Customers bolt their tools to this last piece of a robot's wrist, so its front must follow ISO 9409-1-50-7-M6: pilot 63 h8, recess 31.5 H7, seven M6 threads and a 6 H7 pin hole on a 50 mm circle. Behind it is a reducer's output, 60 mm across and standing 2 mm out of its fixed case, with eight M4 threads 8 mm deep on a 43 mm circle, set midway between the standard's holes, and a pressed 4 mm dowel that stands out 4 mm, 18 mm from the axis and in line with the pin hole. The tool face must lie 12 mm in front of that output. Moves load it with up to 73 N m of torque and 178 N m of tilting. The axis needs a visible zero mark at the rim. Tools are changed often. 200 a year.

Two bolt circles only 3.5 mm apart in radius have to share 12 mm of depth. The M4 screws sit between the M6 threads in counterbores of 8 mm, sunk 6 mm, which leaves 2.7 mm of steel to the nearest thread. Their heads stay below the tool face.

With 6 kN a screw and a friction of 0.12, the joint holds 8 × 6,000 × 0.12 × 21.5 mm = 124 N m against 73. Tilting loads the worst screw with 4 × 178 / (8 × 0.043) = 2.1 kN.

A rim 1.5 mm deep centres the flange on the output. The dowel only clocks it, so it gets a radial slot of 4 x 4.5 mm that can't fight the rim. A small V on the edge marks zero.

The M6 threads run through the full 12 mm. They are in 42CrMo4 because they see many tool changes. Round and concentric, the part is turned, then drilled, reamed at the pin hole, tapped, milled at the slot and the V, and blackened.

The part in OpenSCAD (millimetres):

```openscad
// Tool flange. z = 0 is the tool face and +z points to the tool; the reducer's output ends at z = -12.

$fn = 96;
eps = 0.01;

HAND_L = 153;
DOWEL_ROOM = 0.25;  // each way along a dowel's slot
CLEAR = 4.5;  // M4
SINK = 8;

// the strain wave reducer behind the flange, on the robot's last axis, A6
out_d = 60;
out_z = 28;
out_pcd = 43;
out_n = 8;
FLANGE_DOWEL_R = 18;

A6_FACE = -113;
FLANGE_T = HAND_L + A6_FACE - out_z;
FLANGE_RECESS = 31.5;
FLANGE_D = 62.98;
FLANGE_BORE = 24;
RIM = 1.5;  // height of the rim around the reducer's output
STEP = 6;  // depth of the recess and of the counterbores
LEAD = 0.4;

// Children on a pitch circle.
module ring(d, count, start = 0, first = 0) {
    for (k = [first : count - 1])
        rotate(start + k * 360 / count) translate([d / 2, 0, 0]) children();
}

// A round hole from z = top down.
module hole(d, depth, top = 0) {
    translate([0, 0, top - depth - eps]) cylinder(h = depth + 2 * eps, d = d);
}

// The turned piece, with a lead-in on each square outside corner.
module turned() {
    outer = FLANGE_D / 2;
    seat = out_d / 2;
    bore = FLANGE_BORE / 2;
    recess = FLANGE_RECESS / 2;
    bottom = -FLANGE_T - RIM;
    rotate_extrude($fn = 192) polygon([
        [outer - LEAD, bottom], [outer, bottom + LEAD],
        [outer, -LEAD], [outer - LEAD, 0],
        [recess + LEAD, 0], [recess, -LEAD],
        [recess, -STEP],
        [bore + LEAD, -STEP], [bore, -STEP - LEAD],
        [bore, -FLANGE_T + LEAD], [bore + LEAD, -FLANGE_T],
        [seat, -FLANGE_T],
        [seat, bottom + LEAD], [seat + LEAD, bottom]
    ]);
}

// H7 across. It points at the pilot, and takes up the scatter of their distance.
module dowel_slot(d, depth) {
    hull() for (x = [-DOWEL_ROOM, DOWEL_ROOM])
        translate([x, 0, -eps]) cylinder(h = depth + eps, d = d);
}

// A 90 degree V: the zero of an axis.
module notch(wide, high) {
    deep = wide / 2;
    tip = 0.05;
    hull() for (y = [-1, 1] * (high / 2 - deep))
        translate([0, y, tip - deep]) cylinder(h = deep - tip, r1 = tip, r2 = deep);
}

difference() {
    turned();

    // tool threads
    ring(50, 8, first = 1) hole(6, FLANGE_T);

    // pin hole
    translate([25, 0, 0]) hole(6, FLANGE_T);

    // output bolts: clearance holes with counterbores for socket screws
    ring(out_pcd, out_n, 180 / out_n) {
        translate([0, 0, -STEP]) cylinder(h = STEP + eps, d = SINK);
        hole(CLEAR, FLANGE_T - STEP, -STEP);
    }

    // dowel slot
    translate([FLANGE_DOWEL_R, 0, -FLANGE_T]) dowel_slot(4, 4.5);

    // zero notch
    translate([31.5, 0, 3 - FLANGE_T]) rotate([90, 0, 90]) notch(0.8, 8);
}
```
